The deck of a 10 t transfer cart overhangs its main girders on both sides. I need a bracket that holds up this overhang and ties the light edge beam to the girder.

Take the girder's upright outer face and the deck's underside as datums. The edge beam's upright plate has its inner face 144.8 mm out. Its bottom flange, a 50.8 mm wide flat bar, has its top 142.5 mm below the deck. All of these are welded steel, and the deck-to-girder seam runs through the upper inner corner.

With the load at the very edge, one bracket carries 23 kN, spread from girder to edge. Yearly need: 1,000.

A thousand a year, all welded on four sides, calls for the simplest shape that fills the space: a flat plate, 144.8 x 142.5 mm, laser-cut from 9.53 mm S235.

The load acts about 72 mm out, so the root sees 23 kN x 0.072 m = 1.7 kN m. Over the 132 mm left beside the corner cut, that is about 60 MPa. The full depth also lets the plate stand on the edge beam's flange and hold it square.

Three corners are cut off by 10 mm, where the plate would foul the long seams along the deck and the edge beam. The fourth, at the foot of the girder joint, meets no other piece and stays square.

CAD program (FreeCAD, mm):

```python
"""Outrigger."""

import math
import FreeCAD as App
import Part
from FreeCAD import Vector

T8 = 7.94
T10 = 9.53
GAUGE, FLANGE_PLAY = 1435, 5
WHEEL_W = 100
FLANGE_W = 20
FLANGE_H = 20
RAIL_Z = FLANGE_H
WHEEL_Y = GAUGE / 2 - FLANGE_PLAY - FLANGE_W + WHEEL_W / 2
DECK_W = 2000
DECK_H = 550
DECK_Z = RAIL_Z + DECK_H
UNDER = DECK_Z - T10
EDGE_H, EDGE_FLANGE = 160, (50.8, 7.938)
EDGE_Z, EDGE_IN = DECK_Z - EDGE_H, DECK_W / 2 - T8
WEB_OFFSET = 100
WEB_OUT = WHEEL_Y + WEB_OFFSET + T10 / 2
SNIPE = 20


def chamfered(points):
    """The corners of an outline (x, y); a third number chamfers that corner."""
    out = []
    for k, p in enumerate(points):
        if len(p) == 2:
            out.append(p)
            continue
        for q in (points[k - 1], points[(k + 1) % len(points)]):
            share = p[2] / math.dist(p[:2], q[:2])
            out.append((p[0] + (q[0] - p[0]) * share, p[1] + (q[1] - p[1]) * share))
    return out


wide, high = EDGE_IN - WEB_OUT, UNDER - EDGE_Z - EDGE_FLANGE[1]
corners = [Vector(x, y, 0) for x, y in chamfered([(0, -high), (wide, -high, SNIPE / 2), (wide, 0, SNIPE / 2), (0, 0, SNIPE / 2)])]
plate = Part.Face(Part.makePolygon(corners + corners[:1])).extrude(Vector(0, 0, T10))

result = plate
Part.show(result)
```
